- Floor of the electronics case on a drone's hub.
- Datum: the hub's centre, x across, y fore and aft.
- It stands on four soft gel mounts with M4 studs at (±80, ±80) mm.
- Two circuit boards stand 7 mm above it on M3 screws. First board: (±60, -75), (±46, -30), (±60, 15). Second: (±60, 29), (±46, 74), (±60, 119).
- A cover with a soft gasket closes on it. Its rim is 190 mm wide, runs from y = -160 to 135 and has 10 mm corners. M4 screws come from above at (±85, -150) and (±85, 125).
- A 6 mm cable leaves downward at (0, -100), through a grommet for a 16 mm hole.
- It carries about 0.9 kg. Rotor blades shake the craft at up to 90 Hz, and the floor must not resonate there.
- Outdoors; 20 a year.

Neighbours settle the outline and the holes; thickness is the real choice. On soft mounts the floor vibrates almost as a free plate.

At 3 mm, bare, its first bending mode is 1.03 × 0.003 / 0.295² × 5,110 = 181 Hz. The 0.9 kg on top of its own 0.45 kg pulls that down to about 104 Hz, above the blades' 90 Hz. At 2 mm it would fall to about 60 Hz, and the rotors would pass through it.

I laser-cut it flat from 5052-H32, without bends, so the gasket has an even seat right to the rim.

The cover's screws are driven from above, where no one can hold a nut underneath. Four holes of 5.4 mm therefore take pressed-in M4 nuts. Twelve holes of 4.2 mm take pressed-in standoffs for the boards. Those seats are drilled and reamed in a jig, because a press fit needs a truer hole than the laser leaves.

The part in FreeCAD (millimetres):

```python
"""Avionics deck."""

import FreeCAD as App
import Part
from FreeCAD import Vector

CLEAR = {3: 3.4, 4: 4.5, 5: 5.5, 6: 6.6, 8: 8.4, 10: 10.2, 12: 13}
CLINCH = {4: (5.4, 7.9, 2), 6: (8.7, 11, 4)}  # self-clinching nuts: hole, body and height
FEED_D, FEED_HOLES = 16, ((110, 0), (-110, 0), (0, -100))  # cable ways through the hub
MOUNT_AT = 80
CASE_W = 190
CASE_Y = (-160, 135)
CASE_R = 10
DECK_T = 3
CASE_SCREWS = [(x, y) for x in (-85, 85) for y in (CASE_Y[0] + 10, CASE_Y[1] - 10)]
STANDOFF_HOLE = 4.2
BOARD_Y = (-30, 74)  # two like flight boards, lanes A and B; the rear one is turned round
BOARD_HOLES = [(s * x, y) for s in (-1, 1) for x, y in ((60, -45), (46, 0), (60, 45))]
MOUNTS = [(x * MOUNT_AT, y * MOUNT_AT) for x in (1, -1) for y in (1, -1)]
CASE_L = CASE_Y[1] - CASE_Y[0]
LANES = list(zip(BOARD_Y, (1, -1)))  # the middle of each board, and the way that it faces
STANDOFFS = [(turn * x, middle + turn * y) for middle, turn in LANES for x, y in BOARD_HOLES]

deck = Part.makeBox(CASE_W, CASE_L, DECK_T, Vector(-CASE_W / 2, CASE_Y[0], 0))
corners = [e for e in deck.Edges if abs(e.CenterOfMass.z - DECK_T / 2) < 0.01]
deck = deck.makeFillet(CASE_R, corners)

holes = []
for places, diameter in (
    (MOUNTS, CLEAR[4]),
    (CASE_SCREWS, CLINCH[4][0]),
    (STANDOFFS, STANDOFF_HOLE),
    (FEED_HOLES[2:], FEED_D),
):
    for x, y in places:
        holes.append(Part.makeCylinder(diameter / 2, DECK_T + 2, Vector(x, y, -1)))
deck = deck.cut(holes)

result = deck
Part.show(result)
```
